Four of these carry a light solar car, 120,000 a year. Measure outward from the side frame's face.

The axle is cross-shaped, 7.6 mm across with 2.4 mm ribs, turns in the frame and ends 25 mm out. The wheel must turn with it, push on by hand with less than 40 N, and keep the axle from wandering endways by running close to the frame.

A soft tyre goes round it, with its middle plane at 17.5 mm. Unstretched, the tyre's groove is 64.4 mm in diameter and 6.4 mm wide, and its side lips come in to 52 mm diameter.

Load is about 1 N a wheel. The driven axle starts with 13 mN·m, shared by two wheels. Other pieces stand up to 7.6 mm out from the frame, 25 mm and more from the axle's centre. Mass counts, as the motor is weak.

With 1 N to carry, the wheel can be thin, so the work is in the hub. It is 12.4 mm across and reaches from 0.2 mm off the frame to the axle's end, which sets the axle's end play.

The outer 10 mm of its bore is cross-shaped with 0.04 mm of slip. Two short pads in the middle of that length, 1.6 mm long, are 0.08 mm tight and spring the hub oval. I estimate 23 N to push it on at the drawn sizes, taking the hub as solid round the pads. But bore and axle may each be moulded from 0.03 mm looser to 0.055 mm tighter, so the pads are 0.02 to 0.19 mm tight and the push runs from 6 to 55 N, which misses the 40 N. Before the wheel is made, both must be held to 0.025 mm on the tight side: that gives 0.13 mm and 37 N at most. Further in, the bore widens clear of the axle, and four pockets between the arms of the cross thin the walls of the hub's outer 8.5 mm. Pockets only 4.5 mm deep would leave the next 5.5 mm solid, up to 3.7 mm thick beside a 1.6 mm disc, so it would sink and might pull the pads out of size. At 8.5 mm they leave a 1.5 mm floor, or 1 mm where the bore's inner lead-in cuts into it. The thickest place left is 2.4 mm, behind the tips of the cross, so the pads must still be measured on the first mouldings. The pockets soften the hub, which eases the push, though I don't count on that to bring 55 N under 40 N. It also eases the grip that keeps the wheel on, which is under 6 N at the loose end. So the loosest first mouldings must be tried for pull-off, and the pads made tighter if a wheel creeps outward. The model below lacks the 0.025 mm limit on bore and axle.

The rim is 65.2 mm in diameter and stretches the tyre by 1.2 %. A 1.6 mm disc joins it to the hub, with eight ribs on each face. A 4 mm hole sits 21.5 mm from the centre.

Polypropylene is light and bends readily at the pads.

The part in CadQuery (millimetres):

```python
"""Wheel. +Z is the outer side; z = 0 is the middle of the tyre."""

from math import radians, tan
import cadquery as cq

PITCH = 10  # hole spacing, and the section of every rod
DRAFT = 0.6
HOLE = 7.8
LEAD_IN = 0.3
GRIP = 0.08  # interference of pegs, studs and hubs; each yields to it
AXLE, AXLE_RIB = 7.6, 2.4
LONG_AXLE = 100
HUB_SLIP, HUB_LAND, HUB_LEAD = 0.04, 1.6, 0.5  # a cross bore slides on the axle but for two short pads that grip
PLAY = 0.1  # half the gap between the hub and the frame
TYRE_R, TYRE_LIP_R, TYRE_WIDTH, TYRE_WALL = 35, 26, 12, 2.8
TYRE_SEAT, TYRE_STRETCH = TYRE_R - TYRE_WALL, 0.4  # the rim stretches the tyre by 1.2 %
RIM_OUTER, RIM_WIDTH = TYRE_SEAT + TYRE_STRETCH, TYRE_WIDTH - 2 * TYRE_WALL
DISC, SPOKES, SPOKE_WIDTH, SPOKE_HIGH = 1.6, 8, 1.2, 1.6
WHEEL_HUB, WHEEL_BORE_DEPTH, HUB_POCKET_DEPTH = 12.4, 10, 8.5
HUB_WALL, BORE_WALL, HUB_POCKET_CORNER = 1.1, 0.9, 0.4  # outside the hub's pockets, and between them and the cross bore
CRANK_HOLE, CRANK_R = 4, 21.5
SIDE_Y = 20  # middle of the side frames
OUTSIDE_Y = SIDE_Y + PITCH / 2
WHEEL_Y = 42.5


def turned(*outline):
    """A body of revolution about Z from (radius, height) corners."""
    return cq.Workplane("XZ").polyline(outline).close().revolve(360, (0, 0, 0), (0, 1, 0))


def cross_bore(bottom, top, land):
    """The hole for a kit axle, with a lead-in at each mouth. From z = land on, two pads grip opposite ribs and spring the hub oval."""
    slip, tight, end = (AXLE + HUB_SLIP) / 2, (AXLE - GRIP) / 2, land + HUB_LAND
    low, high = (slip + reach * tan(radians(DRAFT)) for reach in (land - bottom, top - end))
    pads = turned(
        (slip + 0.1, land - 2 * LEAD_IN), (tight, land), (tight, end), (slip + 0.1, end + 2 * LEAD_IN)
    ).intersect(cq.Workplane("XY").box(PITCH, 2 * AXLE_RIB, 4 * PITCH))

    at_land = cq.Workplane("XY", origin=(0, 0, land))
    at_end = cq.Workplane("XY", origin=(0, 0, end))
    width = AXLE_RIB + HUB_SLIP
    arm = (
        at_land.rect(PITCH, width).extrude(HUB_LAND)
        .union(at_land.rect(PITCH, width).extrude(bottom - land, taper=-DRAFT))
        .union(at_end.rect(PITCH, width).extrude(top - end, taper=-DRAFT))
    )
    bore = (
        arm.union(arm.rotate((0, 0, 0), (0, 0, 1), 90))
        .intersect(turned((0, bottom), (low, bottom), (slip, land), (slip, end), (high, top), (0, top)))
        .cut(pads)
    )
    for z, way in ((bottom, 1), (top, -1)):
        bore = bore.union(turned(
            (0, z), (AXLE / 2 + LEAD_IN, z),
            (AXLE / 2 + LEAD_IN - HUB_LEAD, z + way * HUB_LEAD), (0, z + way * HUB_LEAD),
        ))
    return bore


face, hub_top, hub_end = RIM_WIDTH / 2, LONG_AXLE / 2 - WHEEL_Y, OUTSIDE_Y + 2 * PLAY - WHEEL_Y
back, hub, bore_end = face - DISC, WHEEL_HUB / 2, LONG_AXLE / 2 - WHEEL_Y - WHEEL_BORE_DEPTH

part = turned(
    (0, hub_top), (hub - 0.1, hub_top), (hub, face), (RIM_OUTER - 0.5, face), (RIM_OUTER, face - 0.5),
    (RIM_OUTER - 0.08, 0.5 - face), (RIM_OUTER - 0.5, -face), (RIM_OUTER - DISC + 0.1, -face),
    (RIM_OUTER - DISC, back), (hub, back), (hub - 0.25, hub_end),
    (HOLE / 2 + 0.5, hub_end), (HOLE / 2 + 0.25, bore_end), (0, bore_end),
)
for z, high in ((face, SPOKE_HIGH), (back, -SPOKE_HIGH)):
    part = part.union(
        cq.Workplane("XY", origin=(0, 0, z))
        .polarArray((hub - 0.5 + TYRE_LIP_R - 0.2) / 2, 0, 360, SPOKES)
        .rect(TYRE_LIP_R - hub + 0.3, SPOKE_WIDTH)
        .extrude(high, taper=2)
    )

crank = cq.Workplane("XY", origin=(CRANK_R, 0, (face + back) / 2))
part = part.union(crank.circle(CRANK_HOLE / 2 + SPOKE_WIDTH).extrude(DISC / 2 + SPOKE_HIGH, both=True))
part = part.cut(crank.circle(CRANK_HOLE / 2).extrude(TYRE_WIDTH / 2, both=True))

part = part.cut(cross_bore(bore_end, hub_top, (bore_end + hub_top - HUB_LAND) / 2))

# the hub is cored between the arms of the cross
pockets = (
    cq.Sketch()
    .circle(hub - HUB_WALL)
    .rect(WHEEL_HUB + 1, AXLE_RIB + 2 * BORE_WALL, mode="s")
    .rect(AXLE_RIB + 2 * BORE_WALL, WHEEL_HUB + 1, mode="s")
    .vertices()
    .fillet(HUB_POCKET_CORNER)
)
part = part.cut(
    cq.Workplane("XY", origin=(0, 0, hub_top)).placeSketch(pockets).extrude(-HUB_POCKET_DEPTH, taper=1)
)

result = part
```
